- Shuts the charging opening in a bath toy's belly against 0.5 m of fresh water. A child opens it with a finger nail for each charge and must not lose it.
- Datum: the opening's axis, and the belly's lowest line as z 0, up into the toy. All in mm.
- Inner box: a 6.4 bore, rim at z 2.6; the socket's face closes it at z 5.3.
- Outer shell: a 7.3 hole; the wall's inner face lies at about z 1.5, with free space from there to the box's rim.
- To one side the hole runs on as a slot, 3.3 wide, to 6.35 from the axis, with room for a nail beside it.
- Forward runs a groove, 2.9 wide and roofed at z 1.1, to a 2.2 hole 10.8 from the axis. The shell there ends at z 2.4.
- Nothing may stand out below z 0.
- Yearly need: 100,000.

It has to seal, hold and stay attached, and one soft piece can do all three. I compression mould it in silicone.

A bead 6.8 mm across seals in the 6.4 mm bore, squeezed 0.2 mm all round. It touches only over the last 0.8 mm of the way in, so little air is trapped behind it. Holding is separate from sealing: a barb 8.2 mm across catches behind the shell's wall, in the gap below the box's rim. The middle is hollow, so bead and barb can give as they go in.

A tab 3 mm wide reaches 6.2 mm from the axis, into the slot, for the finger nail. A strap 2.4 mm wide and 0.9 mm thick runs forward to an anchor, whose 3.4 mm head is pushed through the 2.2 mm hole. The outer face lies at z 0.2, just inside the belly line. The mould parts along the strap, clear of the bead, and the barbs strip out of the core.

The part in FreeCAD (millimetres):

```python
"""Plug. Its barb catches behind the outer shell's wall. The bead seals only in the last 0.8 of its way in, and so traps little air."""

import FreeCAD as App
import Part
from FreeCAD import Vector

PLUG_D, PLUG_BARB_D, PLUG_ZS, PLUG_BARB_Z, PLUG_BEAD = 7, 8.2, (0.2, 1.1), 1.7, 0.2
PLUG_TAB = (3, 6.2)
STRAP_W, ANCHOR_X, ANCHOR_D, ANCHOR_HEAD_D, ANCHOR_Z = 2.4, 60.2, 2, 3.4, 2.4  # ties the plug to the outer shell
CHARGE_X = 71
WELL_BORE = 6.4
WELL_Z = 2.6


def revolved(points, x=0):
    """Solid of revolution about the vertical axis at x, from (radius, z) points."""
    corners = [Vector(x + r, 0, z) for r, z in points]
    face = Part.Face(Part.makePolygon(corners + corners[:1]))
    return face.revolve(Vector(x, 0, 0), Vector(0, 0, 1), 360)


bore, neck, barb = WELL_BORE / 2, PLUG_D / 2, PLUG_BARB_D / 2
bottom, top = PLUG_ZS
thickness = top - bottom
anchor_x = ANCHOR_X - CHARGE_X

disc = Part.makeCylinder(neck, thickness, Vector(0, 0, bottom))

width, reach = PLUG_TAB
tab = Part.makeBox(width, reach, thickness, Vector(-width / 2, -reach, bottom))
tab = tab.makeFillet(1, [e for e in tab.Edges
                         if e.BoundBox.ZLength > thickness / 2 and e.CenterOfMass.y < -reach / 2])

strap = Part.makeBox(-anchor_x, STRAP_W, thickness, Vector(anchor_x, -STRAP_W / 2, bottom))
strap_end = Part.makeCylinder(ANCHOR_HEAD_D / 2, thickness, Vector(anchor_x, 0, bottom))

rim = revolved(
    [(bore - 1, top), (neck - 0.1, top), (neck - 0.1, PLUG_BARB_Z), (barb, PLUG_BARB_Z), (barb, PLUG_BARB_Z + 0.3), (neck, WELL_Z), (bore, WELL_Z)]
    + [(bore + r, WELL_Z + z) for r, z in ((PLUG_BEAD, 0.2), (PLUG_BEAD, 0.6), (-0.1, 0.9), (-0.3, 1.5), (-0.95, 1.5))])

# anchor
stem, head = ANCHOR_D / 2, ANCHOR_HEAD_D / 2
half = [(0, top), (stem, top), (stem, ANCHOR_Z), (head, ANCHOR_Z), (head, ANCHOR_Z + 0.5), (stem - 0.2, ANCHOR_Z + 1.8), (0, ANCHOR_Z + 1.8)]
anchor = revolved(half, anchor_x)

plate = disc.multiFuse([tab, strap, strap_end]).removeSplitter()
result = plate.multiFuse([rim, anchor]).removeSplitter()
Part.show(result)
```
